Between a servo's output shaft and the bracket it moves we need a coupling, 16,000 a year.

All heights are from the middle of the servo case, along the shaft. The case's boss, 13 mm across, ends at 21.75 mm. The shaft has a 25-tooth spline, 5.9 mm over the teeth and 5.4 mm at the root. The teeth end at 24.7 mm and the shaft's nose at 25.3 mm, with an M3 thread in its end. The bracket's cheek, 1.5 mm thick, lies at 26.5 mm and is held by three or four M2.5 screws, at quarter turns on a 14 mm circle. It has an 8 mm opening about the shaft, which leaves room for the head of an M3 screw. The M2.5 screws are 4 mm long, and nothing may stick out behind.

The joint reverses all the time, with 1.27 N m at stall. The owner fits and removes the coupling by hand.

The bracket's screws need real threads that survive refitting, and the spline must not wear loose as the joint reverses. I turn the disc from 6061-T6 bar and broach the spline.

The disc is 20 mm across and 2.5 mm thick, which gives the M2.5 screws over five turns. A 9 mm hub behind it reaches down to 0.25 mm above the boss for more spline length.

The socket is blind, because the shaft's nose must seat on a floor for the M3 screw to pull against; 1.2 mm is left there. A broach can't cut cleanly into a closed corner, so a groove 6.4 mm across and 1 mm wide is turned at the floor first. The broach runs out in it and the chips break off.

That leaves 2.3 mm of teeth, less a 0.3 mm chamfer at the mouth. At stall they carry 1270 / 2.8 = 450 N on about 12.3 mm² of flank, 37 MPa, which the alloy bears easily.

CAD program (build123d, mm):

```python
"""Drive disc. The face that takes the bracket's cheek is z = 0, 26.5 mm from the middle of the servo case; the splined hub lies below, and the shaft's nose seats on the socket's floor."""

import math
from build123d import *

M3_HOLE = 3.2
CIRCLE_R = 7
SPLINE_TEETH, SPLINE_D, SPLINE_ROOT, SPLINE_PLAY = 25, 5.9, 5.4, 0.04  # standard 25T servo spline
DISC_D, DISC_T, DISC_EDGE, DISC_THREAD = 20, 2.5, 0.3, 2.5
HUB_D, HUB_H, SOCKET_DEPTH = 9, 2, 3.3
RELIEF_D, RELIEF_W = 6.4, 1  # a groove at the socket's floor: the broach runs out in it, and its chips fall free


def spline(play=0):
    turns = [math.pi * k / SPLINE_TEETH for k in range(2 * SPLINE_TEETH)]
    radii = [((SPLINE_ROOT if k % 2 else SPLINE_D) + play) / 2 for k in range(2 * SPLINE_TEETH)]
    return [(r * math.cos(a), r * math.sin(a)) for r, a in zip(radii, turns)]


back, e = -DISC_T - HUB_H, DISC_EDGE
rim, hub, bore, floor = DISC_D / 2, HUB_D / 2, SPLINE_ROOT / 2, back + SOCKET_DEPTH
with BuildPart() as disc:
    with BuildSketch(Plane.XZ):
        Polygon((M3_HOLE / 2, 0), (M3_HOLE / 2, floor), (RELIEF_D / 2, floor), (RELIEF_D / 2, floor - RELIEF_W), (bore, floor - RELIEF_W),
                (bore, back + e), (bore + e, back), (hub - e, back), (hub, back + e),
                (hub, -DISC_T), (rim - e, -DISC_T), (rim, e - DISC_T), (rim, -e), (rim - e, 0), align=None)
    revolve(axis=Axis.Z)
    with BuildSketch(Plane.XY.offset(back)):
        Polygon(*spline(SPLINE_PLAY), align=None)
    extrude(amount=SOCKET_DEPTH - RELIEF_W / 2, mode=Mode.SUBTRACT)
    with PolarLocations(CIRCLE_R, 4):
        Hole(DISC_THREAD / 2)

result = disc.part
```
